A toy drone's tilting camera head has three round windows in a plain black front. It needs a bright trim that frames them and makes the head look finished. Datum: the tilt axis at mid-width; x across, z up, in mm.
- The head's flat front lies 11.4 ahead of the axis. It is 26 wide near the lower window and 29 wide at z 9, and runs from z −16 to 13. Its wall is 1.2 thick.
- Camera window: 8.4 across at (0, −6.3). It must stay clear.
- Two ornamental windows: 6.7 across at (±6.3, 6.6), each round a 6.4 lens.
- The head tilts 90° with the floor 23 from the axis.
- It must go on in one position only, by hand, with no fastener showing, and stay on after a nose-first bump.
- 100,000 a year.

This is a trim, so it should be light and easy to place. It is an open frame of ABS bars, 1.4 mm wide and 1.1 mm thick, injection moulded in a pale colour. The outline is narrow round the camera window and widens toward the two upper ones. A shallow fork crosses the middle and an upright runs from it to the top, so each window has its own field and no bar crosses a lens.

Three 1 mm pegs on the back pass into the head's wall, two low at the sides and one in the upright. They set the position, and their triangle stops the frame from going on upside down. Glue on the back holds it, with nothing visible in front.

The lowest corner is 18.7 mm from the tilt axis, so the frame clears the floor by more than 4 mm as the head turns. The flat back makes a simple parting face for the mould.

The model, in build123d:

```python
"""Camera face."""

import math
from functools import cache
from build123d import *

STOUT_WALL = 1.2
DRAFT = 0.7
HEAD_FRONT = -11.4
HEAD_INSIDE = HEAD_FRONT + STOUT_WALL
FRAME_OUTLINE = [(0, -13.9), (10.9, -13.9, 0.6), (10.9, -0.5), (13.8, 9.5, 0.6), (11.2, 13, 0.6), (0, 12)]
FRAME_BAR, FRAME_FORK, FRAME_T = 1.4, 1.8, 1.1


def whole(half):
    """A closed outline from its +x half, with a corner wherever the half meets the centre line at a slant."""
    first, last = ([end] if end[1] != near[1] else [] for end, near in ((half[0], half[1]), (half[-1], half[-2])))
    side = half[1:-1]
    return [*first, *side, *last, *((-p[0], *p[1:]) for p in side[::-1])]


def lean(height, draft=DRAFT):
    return abs(height) * math.tan(math.radians(draft))


def inset(points, depth):
    """The outline moved inward; corner radii follow."""
    way = math.copysign(1, sum(a[0] * b[1] - b[0] * a[1] for a, b in zip(points, [*points[1:], points[0]])))
    moved = []
    for k, p in enumerate(points):
        before, here, after = (Vector(q[:2]) for q in (points[k - 1], p, points[(k + 1) % len(points)]))
        a, b = (Vector(-v.Y, v.X).normalized() * way for v in (here - before, after - here))
        spot = here + (a + b) * (depth / (1 + a.dot(b)))
        moved.append((spot.X, spot.Y, *(max(r - depth * math.copysign(1, a.cross(b).Z * way), 0.3) for r in p[2:])))
    return moved


def outline(points):
    """A face on XY through (x, y) or (x, y, corner radius)."""
    face = Face(Wire.make_polygon([p[:2] for p in points]))
    for p in points:
        if len(p) > 2:
            face = face.fillet_2d(p[2], [face.vertices().sort_by_distance(p[:2])[0]])
    return face


def prism(shape, start, end, draft=0, axis="z"):
    """An outline drawn along an axis; with draft it narrows toward the end. Its coordinates are x y, y z or x z."""
    plane, way = {"z": (Plane.XY, 1), "x": (Plane.YZ, 1), "y": (Plane.XZ, -1)}[axis]
    run = plane.z_dir * way * (end - start)
    if draft and isinstance(shape, list):
        return Solid.make_loft([plane.offset(way * at) * outline(points).outer_wire() for at, points in ((start, shape), (end, inset(shape, lean(end - start, draft))))], True)
    face = plane.offset(way * start) * (outline(shape) if isinstance(shape, list) else shape)
    face = face if face.normal_at().dot(run) > 0 else -face
    return Solid.extrude_taper(face, run, draft) if draft else Solid.extrude(face, run)


def post(at, d, start, end, draft=0, axis="z", end_d=None):
    """A round pin or hole of diameter d at its start."""
    origin, way = {"z": ((at[0], at[1], start), (0, 0, 1)), "x": ((start, at[0], at[1]), (1, 0, 0)), "y": ((at[0], start, at[1]), (0, 1, 0))}[axis]
    plane = Plane(origin, z_dir=Vector(way) * (end - start))
    end_d = d - 2 * lean(end - start, draft) if end_d is None else end_d
    return Solid.make_cylinder(d / 2, abs(end - start), plane) if end_d == d else Solid.make_cone(d / 2, end_d / 2, abs(end - start), plane)


def frame_outline(depth=0):
    return inset(whole(FRAME_OUTLINE), depth)


FRAME_PEGS = [(-10.2, -7), (10.2, -7), (0, 7)]


@cache
def make_camera_face():
    """The bright frame round the three windows."""
    waist = FRAME_OUTLINE[2]
    with BuildSketch() as frame:
        add(outline(frame_outline()))
        add(outline(frame_outline(FRAME_BAR)), mode=Mode.SUBTRACT)
        with BuildLine():
            Polyline((-waist[0] + 0.6, waist[1] - 0.1), (0, FRAME_FORK), (waist[0] - 0.6, waist[1] - 0.1))
            Line((0, FRAME_FORK - 0.3), (0, FRAME_OUTLINE[-1][1] - 0.5))
        trace(line_width=FRAME_BAR)
    with BuildPart() as face:
        add(prism(frame.sketch.face(), HEAD_FRONT, HEAD_FRONT - FRAME_T, axis="y"))
        add([post(at, 1, HEAD_FRONT, HEAD_INSIDE, axis="y") for at in FRAME_PEGS])
    return face.part


result = make_camera_face()
```
